An amplifier case on a field robot breathes through slots in two opposite walls. Rain must not blow or run straight in, and the air must still get out.

Datum: the vent's centre on the wall's outer face, y up. There are four level slots, 70 × 4 mm, at y −10, 0, 10 and 20. M4 screws come from inside through the wall at x ±48, y 0. The lid's skirt hangs down to y 42, and a cable gland on one wall reaches up to y −70. Behind the slots is a filter, so fine spray is dealt with. Full sun, and the occasional branch. Two per robot, 40 a year.

Air should leave downward while rain is kept off from above, in front and the sides. The hood is a box open at the back and below, 110 × 76 mm and standing 32 mm out. Its top reaches y 38, 4 mm under the lid's skirt. Its mouth is at y −38, 26 mm below the lowest slot's edge, so rain would have to rise that far.

The cavity is 82 mm wide and 29 mm deep. Its mouth of 2,380 mm² is twice the slots' 1,100 mm², so the hood does not throttle them.

It is printed in ASA, which stands sunlight. Lying on its front face, it has its cavity facing up, and the sloped top leans about 41° from vertical, so no supports are needed. The slope also sheds water. The 16 mm of top next to the wall is level, though, and the lid drips onto it. Through a dry joint, water would creep behind the hood and run down the wall to the slots. So before the hood is screwed on, its back gets a bead of neutral-cure silicone along the top and down both sides; the mouth stays open.

The front and top are 3 mm thick, and the slope between them 2.7 mm at its thinnest. The sides are 14 mm, to hold brass M4 inserts in blind holes 11 mm deep, so no screw breaks the outside.

The model, in FreeCAD:

```python
"""Vent hood."""

import FreeCAD as App
import Part
from FreeCAD import Vector

HOOD = (110, 76, 32)
HOOD_SCREWS = [(-48, 0), (48, 0)]


def rounds(d, z0, z1, points):
    """Round bosses between two heights."""
    return [Part.makeCylinder(d / 2, z1 - z0, Vector(x, y, z0)) for x, y in points]


def profile(points, x):
    """A closed outline."""
    corners = [Vector(x, y, z) for y, z in points]
    return Part.Face(Part.makePolygon(corners + corners[:1]))


def make_vent_hood():
    """Open below; y points up. Its back is sealed to the wall along the top and down both sides."""
    w, h, out = HOOD
    hood = profile([(-h / 2, 0), (h / 2, 0), (h / 2, out - 16), (h / 2 - 14, out), (-h / 2, out)], -w / 2).extrude(Vector(w, 0, 0))
    inside = profile([(-h / 2, 0), (h / 2 - 3, 0), (h / 2 - 3, out - 17), (h / 2 - 15, out - 3), (-h / 2, out - 3)], -w / 2 + 14).extrude(Vector(w - 28, 0, 0))
    holes = rounds(5, 0, 11, HOOD_SCREWS)
    return hood.cut([inside] + holes).removeSplitter()


result = make_vent_hood()
Part.show(result)
```
